The front posts of a guardrail stand a little ahead of the rail that they support, so something has to bridge the gap.

Take the post's rear face as y = 0, forward positive, and the rail's underside as z = 0.

- The rail is 30 mm square and lies from y = -60 to -30.
- The post is 30 mm square, from y = 0 to 30, and goes on down past the rail. Its outer side is free for welding.
- A worker leans on the rail with 500 N, downward or along it; one joint may have to take it all.
- Knees and hands come near, so no sharp corners.
- The platform is used in damp air.
- 400 a year, the same for left and right.

A flat plate against the post's side reaches under the rail without any bend, and can be turned over for the other side. I cut it by laser from 4 mm S235.

The top edge runs under the rail's full width and on to y = 23. The front edge stops 7 mm short of the post's front face, which leaves a ledge for the weld. Down the post the plate is 90 mm high, for a long weld; under the rail's far edge it is 22 mm, with a sloping edge between.

With 500 N at the rail's middle, 45 mm from the post, it bends with 22 N m. At 90 x 4 mm that is about 4 MPa for a downward load. A push along the rail bends the plate the flat way, with about 94 MPa. It also twists it, since the rail's middle is 60 mm above the plate's mid-height: 30 N m, or about 63 MPa of shear. Together that is about 145 MPa, and S235 yields at 235. A 3 mm plate would reach about 255 MPa, too much for one joint to take the whole push. The free corners are rounded to 3 and 6 mm, and it is coated with the guardrail.

The part in FreeCAD (millimetres):

```python
"""Gusset, drawn flat: x is the brief's y + 955, y is the brief's z + 1540, and the thickness is centred on z = 0."""

import FreeCAD as App
import Part
from FreeCAD import Vector

DECK_L = 1910
TUBE = 30
TOP_RAIL_Z = 1555
CROSS_Y = 910
STAND_Y = DECK_L / 2 + TUBE / 2
GUSSET_T, GUSSET_H = 4, 90


def plate(points, thickness):
    """A plate centred on z = 0 through corners (u, v) or (u, v, radius)."""
    corners = [Vector(p[0], p[1], -thickness / 2) for p in points]
    wire = Part.makePolygon(corners + corners[:1])
    shape = Part.Face(wire).extrude(Vector(0, 0, thickness))
    for p in points:
        if len(p) > 2:
            middle = Vector(p[0], p[1], 0)
            edges = [e for e in shape.Edges if e.CenterOfMass.distanceToPoint(middle) < 0.001]
            shape = shape.makeFillet(p[2], edges)
    return shape


rear, front, top = CROSS_Y - TUBE / 2, STAND_Y + 8, TOP_RAIL_Z - TUBE / 2
gusset = plate([(rear, top), (rear, top - 22, 6), (STAND_Y - TUBE / 2, top - GUSSET_H, 6), (front, top - GUSSET_H, 3), (front, top, 3)], GUSSET_T)

result = gusset
Part.show(result)
```
